- Right half of a delivery robot's lower door, flush with the body when shut. It moves forward and aside at once.
- Datum: floor, robot's middle; x to the robot's left, y back, z up.
- The outer face continues the body: its front runs from y -267 at z 232 to y -256 at z 564, its side at about x -224, with rounded corners between.
- Neighbours: the left leaf at x 0, a side panel from y -109 back, and a trim strip from z 553 up, whose lower edge falls along the side to z 552.1 at y -110, and which sags 1 mm under load. Below z 232 a scanner must see out.
- Two steel brackets bring 2.9 mm tapping screws from behind, at x -24, -68 and -112: one row at y -246, z 256.4, the other at y -236, z 529.6.
- Inside, a divider's nose, 18 mm to each side of the middle, leans back: its front runs from y -254 at z 278 to y -247 at z 518.
- Guests push and pull at it; trolleys knock it.
- 3,000 a year.

A double-curved panel with screw bosses, 3,000 times a year, calls for injection moulding. ABS takes knocks and needs no paint. The wall is 3 mm.

The leaf wraps round the corner and ends at y -111. There its side still leans about 7 degrees to the pull, so it leaves the mould without slides. That edge keeps 2 mm to the side panel. The meeting edge lies 1 mm from the middle, for 2 mm between the leaves. The top ends at z 550, 3 mm under the trim strip in front and 2.1 mm at the rear edge, so a strip that sags 1 mm still clears it by 1.1 mm.

Six bosses, 6 mm wide with 2.35 mm pilots, take the brackets' screws in two rows of three.

The wrapped side hangs free of the brackets and would bend outward. Four level ribs, 8 mm high, run round the corner and hold it. Three upright ribs stiffen the front between the brackets. All ribs stay short of the divider's nose.

CAD program (CadQuery, mm):

```python
"""Lower right leaf."""

import math
import cadquery as cq

WALL = 3
GAP = 2  # round the leaves
SCREEN_TILT = math.radians(30)
SCREEN = cq.Plane((0, -92, 1018), (1, 0, 0), (0, -math.sin(SCREEN_TILT), math.cos(SCREEN_TILT)))
CROWN_W, CROWN_H = 370, 230
CROWN_FRONT, CROWN_BACK = (SCREEN.toWorldCoords((0, s * CROWN_H / 2, 0)) for s in (-1, 1))
RING = 32  # points round a section
HULL = [
    (-267.5, 15, 269.5, 15, 220, 3.3, 3.7),
    (-267.5, 120, 269.5, 120, 223.5, 3.3, 3.7),
    (-267, 232, 268, 232, 226, 3.3, 3.8),
    (-263, 400, 263, 400, 228, 3.3, 3.8),
    (-256, 564, 256, 564, 229.5, 3.4, 3.9),
    (-248, 700, 247, 700, 229.5, 3.4, 3.9),
    (-238, 815, 232, 835, 228, 3.4, 3.9),
    (-228, 880, 196, 945, 222, 3.4, 3.8),
    (-218, 920, 142, 1030, 214, 3.5, 3.7),
    (-210, 940, 98, 1064, 205, 3.7, 3.6),
    (-201, 953, 48, 1080, 195, 3.9, 3.7),
    (CROWN_FRONT.y, CROWN_FRONT.z, CROWN_BACK.y, CROWN_BACK.z, CROWN_W / 2, 4.2, 3.8),
]
LEAF_EDGE = -110  # middle of the gap between leaf and side panel
LEAF_BOTTOM = 232
HOOP_H, HOOP_X, HOOP_Z = 8, (22, 76, 115, 145, 170, 190, 203, 216), (40, 70, 240, 270)  # ribs inside the leaves, above their tier's plate
BAND_BOTTOM = 553
BAND_GAP = 3  # to the leaves below and above; 10 kg in the upper bay lower the band by 1 mm
DECK_TOP = 238
SHEET_T = 2
ARM_PIN = cq.Vector(116, -188)
LINK_T = 4
LINK_Z = (3, 295)
EYE_T = 1
LEAF_SCREW_Z = 10.4
BRACKET_X = 68
BRACKET_SCREWS = (-44, 0, 44)
BRACKET_REACHES = (58, 48, 22)  # from the pins to the leaf's bosses: at the deck, on both sides of the band, under the roof
Y = cq.Vector(0, 1, 0)
FAR = 400


def slope(degrees):
    return math.tan(math.radians(degrees))


def taper(seat, d, length, draft):
    return cq.Solid.makeCone(d / 2, d / 2 + length * slope(draft), length, seat, -Y)


def boss(seat, d=6, pilot=2.35, length=60):
    """A cored boss for a thread-forming screw, from its seat out to the wall."""
    return taper(seat, d, length, 0.6).cut(taper(seat, pilot, length, -0.6))


def rib(start, end, way):
    """A drafted rib whose crest runs from start to end and whose root lies along way."""
    start, run = cq.Vector(start), cq.Vector(end) - cq.Vector(start)
    side = run.cross(way).normalized()
    profile = cq.Wire.makePolygon(
        [start - side * 0.7, start + side * 0.7, start + way * 30 + side * 1.1, start + way * 30 - side * 1.1],
        close=True,
    )
    return cq.Solid.extrudeLinear(profile, [], run)


def oval(angle, fullness):
    c, s = math.cos(math.radians(angle)), math.sin(math.radians(angle))
    r = (abs(c) ** fullness + abs(s) ** fullness) ** (-1 / fullness)
    return r * c, r * s


def oval_points(half, fullness, count):
    spots = [oval(a, fullness[0 < a < 180]) for a in (360 * k / count - 90 for k in range(count))]
    return [(half * u, v) for u, v in spots]


def eased(rows, step):
    """More rows, on fair curves through the given ones."""
    gaps = [math.dist(a[:5], b[:5]) for a, b in zip(rows, rows[1:])]
    rates = [[(v - u) / h for u, v in zip(a, b)] for a, b, h in zip(rows, rows[1:], gaps)]
    slopes = [rates[0], *([(p * k + q * h) / (h + k) for p, q in zip(a, b)] for a, b, h, k in zip(rates, rates[1:], gaps, gaps[1:]))]
    slopes.append([2 * r - s for r, s in zip(rates[-1], slopes[-1])])
    out = []
    for a, b, p, q, h in zip(rows, rows[1:], slopes, slopes[1:], gaps):
        count = max(2, round(h / step))
        for t in (i / count for i in range(count)):
            out.append([(1 + 2 * t) * (1 - t) ** 2 * u + t * (1 - t) ** 2 * h * m + t * t * (3 - 2 * t) * v + t * t * (t - 1) * h * n for u, v, m, n in zip(a, b, p, q)])
    return out + [rows[-1]]


def hull(inset=0):
    """The tower, or what lies inset under its surface."""
    rings = [[cq.Vector(x, (y0 + y1 + v * (y1 - y0)) / 2, (z0 + z1 + v * (z1 - z0)) / 2) for x, v in oval_points(half, fullness, RING)]
             for y0, z0, y1, z1, half, *fullness in eased(HULL, 110)]
    sections = []
    for i, points in enumerate(rings):
        below, above, moved = rings[max(i - 1, 0)], rings[min(i + 1, len(rings) - 1)], []
        for k, p in enumerate(points):
            rise = sum(((b - a).normalized() for a, b in ((below[k], p), (p, above[k])) if a != b), cq.Vector())
            q = p - (points[(k + 1) % RING] - points[k - 1]).cross(rise).normalized() * inset
            if i == 0:
                q = cq.Vector(q.x, q.y, p.z)
            if i == len(rings) - 1:
                q -= SCREEN.zDir * ((q - SCREEN.origin).dot(SCREEN.zDir) + 0.8 * inset)
            moved.append(q)
        sections.append(cq.Wire.assembleEdges([cq.Edge.makeSpline(moved, periodic=True, parameters=list(range(RING + 1)))]))
    return cq.Solid.makeLoft(sections)


def leaf_seats():
    low, high = (DECK_TOP + z + LINK_T + EYE_T for z in LINK_Z)
    heights = (low + LEAF_SCREW_Z, high + SHEET_T - LEAF_SCREW_Z)  # the head bracket is turned over
    return [cq.Vector(BRACKET_X + x, ARM_PIN.y - reach, z) for z, reach in zip(heights, BRACKET_REACHES) for x in BRACKET_SCREWS]


def front_point(inside, x, z):
    """Where a level line along y enters a body from the front."""
    line = cq.Edge.makeLine(cq.Vector(x, -FAR, z), cq.Vector(x, 0, z))
    return min((v.Center() for v in line.intersect(inside).Vertices()), key=lambda p: p.y)


def hoops():
    """Level ribs round a leaf's corner, which run out into its side. They hold its rear edge in."""
    skins = [hull(WALL + HOOP_H)] * (len(HOOP_X) - 1) + [hull(WALL / 2)]
    crests = [[front_point(inside, x, DECK_TOP + z) for x, inside in zip(HOOP_X, skins)] for z in HOOP_Z]
    return [rib(start, end, -Y) for crest in crests for start, end in zip(crest, crest[1:])]


def make_lower_left_leaf():
    bosses = [boss(p) for p in leaf_seats()]
    ribs = [rib((x, y, 285), (x, y + lean, 520), -Y) for x, y, lean in ((12, -256, 7), (84, -253, 7), (155, -233, 6))]
    edge, top = LEAF_EDGE - GAP / 2, BAND_BOTTOM - BAND_GAP
    return (
        cq.Workplane("XY")
        .box(FAR, FAR + edge, top - LEAF_BOTTOM, centered=False)
        .translate((GAP / 2, -FAR, LEAF_BOTTOM))
        .intersect(cq.Workplane(obj=hull()))
        .cut(cq.Workplane(obj=hull(WALL).cut(*bosses, *ribs, *hoops())))
    )


result = make_lower_left_leaf().mirror("YZ")
```
